- Holds one landing leg under the body of an 8 kg drone. Datum: the leg's axis, on the underside of the body plate; +x points outward.
- Leg: carbon tube, 18 mm outside and 16 inside, square end, to be held without drilling it.
- Above the plate is a bulkhead with M2.5 threads at x = −19.5 and +2, y = ±18.
- A hex key for an M3 set screw must pass at (−19.5, 0).
- On one leg, a 2 mm lead runs from the tube into the body, 3.5 mm off the axis.
- Worst load: 140 N sideways at the foot, 253 mm below the plate.
- Arms swing down past it: where y is beyond ±16, stay inside x = 5.5.
- Outdoors, dry. 100 a year.

The foot's side load puts 35 N m into the plate, so the tube is bonded two diameters deep, 36 mm, in a bore of 18.1 mm. It stops on a 2.5 mm floor. A 12 mm hole in the floor passes the lead.

The boss is 20.5 mm outside, which leaves a 1.2 mm wall. It is worst stressed where it leaves the flange: 140 x 250 / 332 mm3 = 105 MPa. The flange sees an estimated 220, still to be tested. The socket is milled from aluminium 6061-T6 bar, which yields at 240 MPa, in two set-ups. The seat is bored while the bar still backs that thin wall. It is then anodised black.

The flange is 3.5 mm thick and 27.5 x 43.6 mm, which takes in all four screws and ends at x = 5, clear of the arms. The boss stands partly beyond that edge, so the flange bulges round it by 1 mm and blends in with 8.5 mm radii. A 3.4 mm hole lets the hex key through.

The part in FreeCAD (millimetres):

```python
"""Leg socket. Stands on its flange; the origin lies on the leg's axis. The leg is bonded two diameters deep."""

import math

import FreeCAD as App
import Part
from FreeCAD import Vector

CLEAR = {2: 2.4, 2.5: 2.9, 3: 3.4}
BULKHEAD_X, BULKHEAD_T, BULKHEAD_W, BULKHEAD_SCREW_Y = (196.5, 218), 6, 43.6, 18
POLE_D = 18
POLE_SEAT = 18.1
LEG_X = 216
SOCKET_T, SOCKET_FLOOR, SOCKET_D, SOCKET_HOLE, SOCKET_BLEND = 3.5, 2.5, 20.5, 12, 8.5
SOCKET_H = SOCKET_FLOOR + 2 * POLE_D


def turned_part(*profile):
    """A solid of revolution about z, from (diameter, z) corners."""
    points = [Vector(d / 2, 0, z) for d, z in profile]
    face = Part.Face(Part.makePolygon(points + points[:1]))
    return face.revolve(Vector(0, 0, 0), Vector(0, 0, 1), 360)


def arc(x, y, radius, start, end):
    """An arc in the XY plane, counterclockwise between two angles in degrees."""
    return Part.makeCircle(radius, Vector(x, y, 0), Vector(0, 0, 1), start, end)


def line(xa, ya, xb, yb):
    """A straight edge in the XY plane."""
    return Part.makeLine(Vector(xa, ya, 0), Vector(xb, yb, 0))


x0, x1 = BULKHEAD_X[0] - BULKHEAD_T / 2 - LEG_X, BULKHEAD_X[1] + BULKHEAD_T / 2 - LEG_X
bore = POLE_SEAT

# flange outline: a rounded rectangle and a round boss, blended where they meet
y1 = BULKHEAD_W / 2
corner = 3
boss = SOCKET_D / 2 + 1
blend_x = x1 + SOCKET_BLEND
blend_y = math.sqrt((boss + SOCKET_BLEND) ** 2 - blend_x ** 2)
angle = math.degrees(math.atan2(blend_y, blend_x))
outline = Part.Wire([
    arc(0, 0, boss, -angle, angle),
    arc(blend_x, blend_y, SOCKET_BLEND, 180, 180 + angle),
    line(x1, blend_y, x1, y1 - corner),
    arc(x1 - corner, y1 - corner, corner, 0, 90),
    line(x1 - corner, y1, x0 + corner, y1),
    arc(x0 + corner, y1 - corner, corner, 90, 180),
    line(x0, y1 - corner, x0, -y1 + corner),
    arc(x0 + corner, -y1 + corner, corner, 180, 270),
    line(x0 + corner, -y1, x1 - corner, -y1),
    arc(x1 - corner, -y1 + corner, corner, 270, 360),
    line(x1, -y1 + corner, x1, -blend_y),
    arc(blend_x, -blend_y, SOCKET_BLEND, 180 - angle, 180),
])
flange = Part.Face(outline).extrude(Vector(0, 0, SOCKET_T))

holes = [
    Part.makeCylinder(CLEAR[2.5] / 2, SOCKET_T + 2, Vector(x - LEG_X, s * BULKHEAD_SCREW_Y, -1))
    for x in BULKHEAD_X for s in (-1, 1)
]
# way for the set screw's hex key
holes.append(Part.makeCylinder(CLEAR[3] / 2, SOCKET_T + 2, Vector(BULKHEAD_X[0] - LEG_X, 0, -1)))
for hole in holes:
    flange = flange.cut(hole)

socket = flange.fuse(Part.makeCylinder(SOCKET_D / 2, SOCKET_H)).removeSplitter()
socket = socket.cut(turned_part((0, SOCKET_FLOOR), (bore, SOCKET_FLOOR), (bore, SOCKET_H - 0.4), (bore + 0.8, SOCKET_H), (0, SOCKET_H)))
socket = socket.cut(Part.makeCylinder(SOCKET_HOLE / 2, SOCKET_H + 2, Vector(0, 0, -1)))

result = socket.removeSplitter()
Part.show(result)
```
